This is the moving core of an air valve in a pipette controller. A finger button pushes it 11 mm. Distances are along its axis from the button's face at rest, in mm.
- Button: plastic, with a 2.92 hole from 3.1 to 10, where it has a flat end to push on.
- Valve bores: 4.8 from 28.1 to 39.4, and 3.2 from 41 to 49.6. Air enters or leaves between them, at 40.
- Rings: greased O-rings, 3x1 in the large bore and 1.5x1 in the small.
- At rest the small ring seals at 42.1. The large one waits at 27, clear of its bore, and room air must flow past it to 40.
- Near full travel a sideways push must not lift the large ring off its bore.
- A stop at 54.5 meets the far end with up to 10 N.
- Quantity: 40,000 a year, two per product.

Ring seats must be smooth and true to each other, which a lathe gives in one chucking. I turn the stem from 5 mm free-cutting brass bar, a stock size, and take the shank down to 4.7 mm in the same chucking. In the 4.8 mm bore that shank has 0.05 mm a side, so it guides the stem and keeps the large ring centred.

The seats are 3.1 and 1.55 mm in grooves 1.3 mm wide, which squeeze the rings about 0.15 and 0.17 mm. Just behind the large ring the head is only 4.4 mm, so room air passes it at rest. From there a 2.4 mm waist leaves the way open to the port.

A tenon, knurled and 3 mm over the knurl, presses into the button, and the shank's shoulder at 10 mm takes the push. The far end lies at 43.5 mm and meets the stop after exactly 11 mm. The thinnest section is the small seat: 10 N on 1.9 mm² is 5.3 MPa, which is little for brass.

CAD program (build123d, mm):

```python
"""Valve stem. The tenon's knurl is not drawn."""

from build123d import *

SHOULDER = 10
STEM = 4.7
VENT_HEAD = 4.4
TENON = 3
RING_SEAT = 3.1
SHUT_HEAD = 3
WAIST = 2.4
SHUT_SEAT = 1.55
RINGS_AT, RING_GROOVE, STEM_FRONT, STEM_END = (27, 42.1), 1.3, 4, 43.5


def stem_outline():
    """Tenon, shank, vent ring's groove and head, waist and shut-off ring's groove."""
    r, vent, head, (front, rear) = STEM / 2, VENT_HEAD / 2, SHUT_HEAD / 2, RINGS_AT
    groove = lambda x, ahead, seat, behind: [(ahead, x - RING_GROOVE / 2), (seat / 2, x - RING_GROOVE / 2), (seat / 2, x + RING_GROOVE / 2), (behind, x + RING_GROOVE / 2)]
    return [(TENON / 2 - 0.3, STEM_FRONT), (TENON / 2, STEM_FRONT + 0.5), (TENON / 2, SHOULDER), (r, SHOULDER), *groove(front, r, RING_SEAT, vent), (vent, front + 1.2),
            (WAIST / 2, front + 1.6), (WAIST / 2, rear - 2), (head, rear - 1.1), *groove(rear, head, SHUT_SEAT, head), (head, STEM_END - 0.3), (head - 0.3, STEM_END)]


outline = [(0, STEM_FRONT), *stem_outline(), (0, STEM_END)]
axis = Axis.X

with BuildPart() as body:
    with BuildSketch(Plane(axis.position, z_dir=Plane(axis.position, z_dir=axis.direction).x_dir, x_dir=axis.direction)):
        Polygon(*[(along, r) for r, along in outline], align=None)
    revolve(axis=axis)

result = body.part
```
